- Middle floor of a waiter robot's base, for its power electronics, about 1 kg. Origin on the robot's upright axis, x left, y rearward.
- Stands on four M6 pillars at (±140, -170) and (±175, 160).
- It is lowered over a finished frame whose widest plates are 220 × 140 and 216 × 152 mm. A battery, 153 × 181, centred at y = 135.5, stands up through it, between two M6 tie rods at (±85, 125).
- On top: motor drivers, M4 at (±195, -73) and (±195, 13); rail, M4 at (168, 39) and (168, 119); skirt dowels, M6 at (±189.5, ±189.5).
- Sockets: 13 × 10 at (-125, 165), M3 at ±12 in x; 10 × 10 at (-125, 190), M3 at ±10.5.
- Cable ways, 20 mm: (±134, -90), (135, 178). A sensor lead rises at (0, -142).
- The skirt's 584 × 610 opening, corner radius 290, passes over it.
- Dry, indoors; 120 a year.

The load is small, so 3 mm 5052 sheet is enough, and laser cutting makes every opening in one go. Threads in such thin aluminium would be short, and nuts underneath would be out of reach once the deck is down. The holes for drivers, rail, sockets and dowels are therefore sized for clinch nuts: 5.4 mm for M4, 4.2 for M3 and 8.7 for M6.

The frame's opening is 228 mm wide, so the 220 mm plate passes with 4 mm a side. It runs into the battery's opening, 194 mm wide and back to y = 233, which clears the tie rods by 9 mm and the pack's rear by 7 mm, and leaves a rim of 49 mm in the middle and 32 mm at the opening's corners. A third window in front lets the sensor lead up. The disc's radius of 282 mm gives the skirt 10 mm at the sides.

The model, in OpenSCAD:

```openscad
// Deck.

$fn = 96;

HEM_SCREW_R = 268;
HEM_SCREWS = [for (a = [45, 135, 225, 315]) HEM_SCREW_R * [cos(a), sin(a)]];
PLATE_R = 282;
SHEET = 3;
DECK_R = PLATE_R;
FRAME_WAY = [-114, 114, -98, 98];
BATTERY_WAY = [-97, 97, 0, 233];
DECK_WINDOW = [-105, 105, -225, -128];
WAY_FILLET = 8;
PILLARS = [[140, -170], [-140, -170], [175, 160], [-175, 160]];
DECK_GROMMETS = [[134, -90], [-134, -90], [135, 178]];
DECK_GROMMET = 20;  // hole
CLEAR_6 = 6.6;  // ISO 273 clearance hole
DRIVER_X = 195;
DRIVER_Y = -30;
DRIVER_PITCH = 86;
RAIL_X = 168;
RAIL_Y = 79;
RAIL_PITCH = 80;
// poles, x, y of the latching sockets where the body parts
DECK_COUPLINGS = [
    [6, -125, 165],  // band
    [4, -125, 190],  // charger
];
COUPLING_PITCH = 3;
COUPLING_W = 10;
// shank
CLINCH_3 = 4.2;
CLINCH_4 = 5.4;
CLINCH_6 = 8.7;

DRIVER_SCREWS = [for (side = [1, -1], way = [1, -1]) [side * DRIVER_X, DRIVER_Y + way * DRIVER_PITCH / 2]];
RAIL_SCREWS = [for (way = [1, -1]) [RAIL_X, RAIL_Y + way * RAIL_PITCH / 2]];

function coupling_length(c) = c[0] / 2 * COUPLING_PITCH + 4;

DECK_SOCKET_SCREWS = [
    for (c = DECK_COUPLINGS, way = [1, -1])
        [c[1] + way * (coupling_length(c) + 11) / 2, c[2]]
];

module window(w) {
    translate([w[0], w[2]])
        square([w[1] - w[0], w[3] - w[2]]);
}

module holes(spots, d) {
    for (spot = spots)
        translate(spot)
            circle(d = d);
}

module coupling_cut(c) {
    translate([c[1], c[2]])
        square([coupling_length(c) + 0.5, COUPLING_W + 0.5], center = true);
}

// Openings with both their outer and inner corners rounded.
module ways() {
    offset(r = -WAY_FILLET)
        offset(r = 2 * WAY_FILLET)
            offset(delta = -WAY_FILLET)
                union() {
                    window(FRAME_WAY);
                    window(BATTERY_WAY);
                    window(DECK_WINDOW);
                }
}

// The middle deck; its rim carries the dowels that guide the shell.
module deck_outline() {
    difference() {
        circle(r = DECK_R, $fn = 360);
        ways();
        for (c = DECK_COUPLINGS)
            coupling_cut(c);
        holes(PILLARS, CLEAR_6);
        holes(DECK_GROMMETS, DECK_GROMMET);
        holes(HEM_SCREWS, CLINCH_6);
        holes(concat(DRIVER_SCREWS, RAIL_SCREWS), CLINCH_4);
        holes(DECK_SOCKET_SCREWS, CLINCH_3);
    }
}

linear_extrude(height = SHEET)
    deck_outline();
```
